A 16 mm cable trunk passes the root of a folding arm and needs a firm point just before its free loop. Please design the bracket that holds it there.

It sits on the end of a post, 12 mm across, which sticks out sideways and has an M4 thread in its end. Take the centre of that end face as datum. The trunk runs vertically and should pass with its middle 25 to 35 mm beyond the face. A cable-tie mount, 11 mm wide, 9 mm high and 4 mm thick, will be bonded to your part between it and the trunk. The mount's middle should be about 8 mm above the post's centre.

About 0.3 kg of cable hangs on it. At 10 g, with five times for vibration, that is 150 N in any direction. Edges must not chafe the cable. One per arm, 20 arms a year.

The trunk has to stand off from the post, and the screw must still be reachable. A U-shaped channel does both with little metal. It is milled from 6061-T6 aluminium, 17 mm wide, 24 mm deep and 32 mm high, with 2.5 mm walls.

The inner wall has a 4.5 mm hole and is clamped to the post by an M4 screw. A 7.5 mm hole opposite lets the 7 mm screw head and the key through, so the fixing stays inside the channel. The trunk later runs right across this hole, so the screw is tightened before the trunk is tied on, and is reached again only by cutting the tie. The width puts the trunk's middle 17 + 4 + 8 = 29 mm from the post's end, within the range asked for.

The channel reaches 13 mm above the post's centre and 19 mm below it. The tie mount sits on the outer wall from 3.5 to 12.5 mm. It laps over the top of the 7.5 mm hole by 0.25 mm, which costs under 1% of its bond, and it is bonded once the screw is in. The closed side carries the load from the outer wall to the inner one. It is left plain, at the full 2.5 mm. A load of 150 N square to this side acts 26.5 mm from the inner wall. That is 4.0 N m on a section of 32 x 2.5² / 6 = 33.3 mm³, or 119 MPa, and 6061-T6 yields at about 240 MPa. Even shallow flutes, 0.8 mm deep, would leave only 1.7 mm of wall and raise this to 248 MPa.

The trunk hangs only 4 mm from the outer wall, so its loop can swing against the edges, and sharp ones would chafe it. The outer wall's outer edges are therefore rounded to 1 mm, but to 0.5 mm at the top, where the mount needs the flat up to 12.5 mm. The smaller round runs on along the top of the closed side.

CAD program (build123d, mm):

```python
"""Harness saddle."""

from build123d import *

CLEAR = {2: 2.4, 3: 3.4, 4: 4.5, 5: 5.5, 6: 6.6}
SADDLE_W, SADDLE_D, SADDLE_Z, SADDLE_WALL = 17, 24, (-19, 13), 2.5
EDGE_ROUND, TOP_ROUND = 1, 0.5  # on the outer wall, against chafing; the tie mount needs the flat near the top
X = Vector(1, 0, 0)
Y = Vector(0, 1, 0)


def at(point, way, x_dir=None):
    """The place whose z axis points along way."""
    way = Vector(way).normalized()
    return Location(Plane(Vector(point), x_dir or (Y if abs(way.X) > 0.9 else X - way * way.X), way))


def block(x, y, z, mode=Mode.ADD):
    with Locations(tuple(sum(span) / 2 for span in (x, y, z))):
        Box(*(abs(b - a) for a, b in (x, y, z)), mode=mode)


def spun(*profile):
    """A solid of revolution about z from (radius, z) corners."""
    return Solid.revolve(Face(Wire.make_polygon([(r, 0, z) for r, z in profile])), 360, Axis.Z)


def sink(points, way, *wall):
    """Cuts a round hole with that wall, (radius, depth) from the mouth down, at each point."""
    cutter = spun((0, wall[0][1]), *wall, (0, wall[-1][1]))
    add([at(p, way) * cutter for p in points], mode=Mode.SUBTRACT)


def drill(points, way, d, depth):
    sink(points, way, (d / 2, 0), (d / 2, depth))


half = SADDLE_D / 2
with BuildPart() as saddle:
    block((0, SADDLE_W), (-half, half), SADDLE_Z)
    block((SADDLE_WALL, SADDLE_W - SADDLE_WALL), (SADDLE_WALL - half, half), SADDLE_Z, mode=Mode.SUBTRACT)
    outer_edges = lambda: saddle.edges().group_by(Axis.X)[-1].sort_by(Axis.Z)
    fillet(outer_edges()[:-1], EDGE_ROUND)
    fillet(outer_edges()[-1], TOP_ROUND)  # after the larger rounds; it runs on along the closed side
    drill([(0, 0, 0)], X, CLEAR[4], SADDLE_WALL)
    drill([(SADDLE_W, 0, 0)], -X, 7.5, SADDLE_WALL)  # way for the screw

result = saddle.part
```
